This is the first gear of a servo's reduction, fixed on the motor shaft. Heights are from the motor's front face.

The shaft is 2 mm in diameter and ends at 3.6 mm. Its last 2 mm are knurled to 2.03 mm. The driven wheel has 52 teeth of module 0.3, 20° pressure angle and −0.4 module of profile shift. It is 9.6 mm away, and its teeth lie between 2.35 and 3.35 mm. Around the pinion is a fixed chamber 4.8 mm across, from 0.9 to 3.8 mm high.

At stall the motor gives 11 mN·m; unloaded it turns at 20,300 rpm. The mesh is greased. Volume is 50,000 a year.

The centre distance settles the tooth count: 2 × 9.6 / 0.3 − 52 = 12. Twelve plain teeth would be undercut, so they take +0.4 module of shift, which also matches the wheel's −0.4 at this distance. The tips come to 4.44 mm, 0.18 mm clear of the chamber all round.

Tooth load at stall is only 11 / 1.8 = 6.1 N. Brass C360 is chosen because it turns and hobs cleanly at this small module. Wear at the motor's speed is to be tested.

The pinion is 2 mm long and covers the whole knurl. It overlaps the wheel by 0.75 mm below and 0.25 mm above, so small errors in pressing depth do not matter. The 2.00 mm bore grips the 2.03 mm knurl, with 0.54 mm of brass left under the tooth roots. Hobbing runs straight through from end to end.

The part in OpenSCAD (millimetres):

```openscad
// Motor pinion. Origin on the axis in its lower end, 1.6 mm above the motor's front face; z runs toward the shaft's tip.

$fn = 96;
eps = 0.01;

// in modules
SHIFT = 0.4;
ROOT_FILLET = 0.38;
BACKLASH = 0.012;  // off the thickness of each gear's teeth, at the pitch circle

PINION_MODULE = 0.3;
PINION_TEETH = 12;
PRESSURE_ANGLE = 20;
MOTOR_PINION_L = 2;
MOTOR_SHAFT_D = 2;

function tip_d(m, teeth, shift) = m * (teeth + 2 + 2 * shift);

function root_d(m, teeth, shift) = m * (teeth - 2.5 + 2 * shift);

function polar(r, angle) = r * [cos(angle), sin(angle)];

// Points of the arc from a through b to c, less than half a turn.
function arc(a, b, c, steps = 8) =
    let (
        u = b - a,
        v = c - a,
        centre = a + [v.y * (u * u) - u.y * (v * v), u.x * (v * v) - v.x * (u * u)] / (2 * cross(u, v)),
        p = a - centre,
        q = c - centre,
        turn = atan2(cross(p, q), p * q)
    )
    [for (k = [0:steps])
        let (t = turn * k / steps)
        centre + [p.x * cos(t) - p.y * sin(t), p.x * sin(t) + p.y * cos(t)]];

// A tooth's side: the root fillet, then the involute from its foot to the tip.
function flank(m, teeth, shift, pressure, thinning, steps = 16) =
    let (
        root = root_d(m, teeth, shift) / 2,
        tip = tip_d(m, teeth, shift) / 2,
        fillet_r = ROOT_FILLET * m,
        base = m * teeth / 2 * cos(pressure),
        at_base = ((PI / 2 + 2 * shift * tan(pressure) - thinning / m) / teeth + tan(pressure)) * 180 / PI - pressure,
        first = sqrt(max(pow((root + fillet_r) / base, 2) - 1, 0)),
        last = sqrt(max(pow(tip / base, 2) - 1, 0)),
        involute = [for (k = [0:steps])
            let (roll = first + (last - first) * k / steps)
            [base * sqrt(1 + roll * roll), at_base - roll * 180 / PI + atan(roll)]],
        foot = involute[0][0],
        wide = involute[0][1],
        spread = fillet_r / root * 180 / PI
    )
    concat(
        arc(polar(root, wide + spread),
            polar(root + 0.3 * (foot - root), wide + 0.2 * spread),
            polar(foot, wide)),
        [for (k = [1:steps]) polar(involute[k][0], involute[k][1])]
    );

// A spur gear in plan, with one tooth on +x.
module toothed(m, teeth, shift, pressure = PRESSURE_ANGLE, thinning = BACKLASH) {
    side = flank(m, teeth, shift, pressure, thinning);
    tooth = concat(
        [[0, 0]],
        [for (p = side) [p.x, -p.y]],
        [[tip_d(m, teeth, shift) / 2, 0]],
        [for (i = [len(side) - 1:-1:0]) side[i]]
    );

    circle(d = root_d(m, teeth, shift));
    for (k = [0:teeth - 1])
        rotate(k * 360 / teeth)
            polygon(tooth);
}

difference() {
    linear_extrude(MOTOR_PINION_L)
        toothed(PINION_MODULE, PINION_TEETH, SHIFT);
    translate([0, 0, -eps])
        cylinder(d = MOTOR_SHAFT_D, h = MOTOR_PINION_L + 2 * eps);
}
```
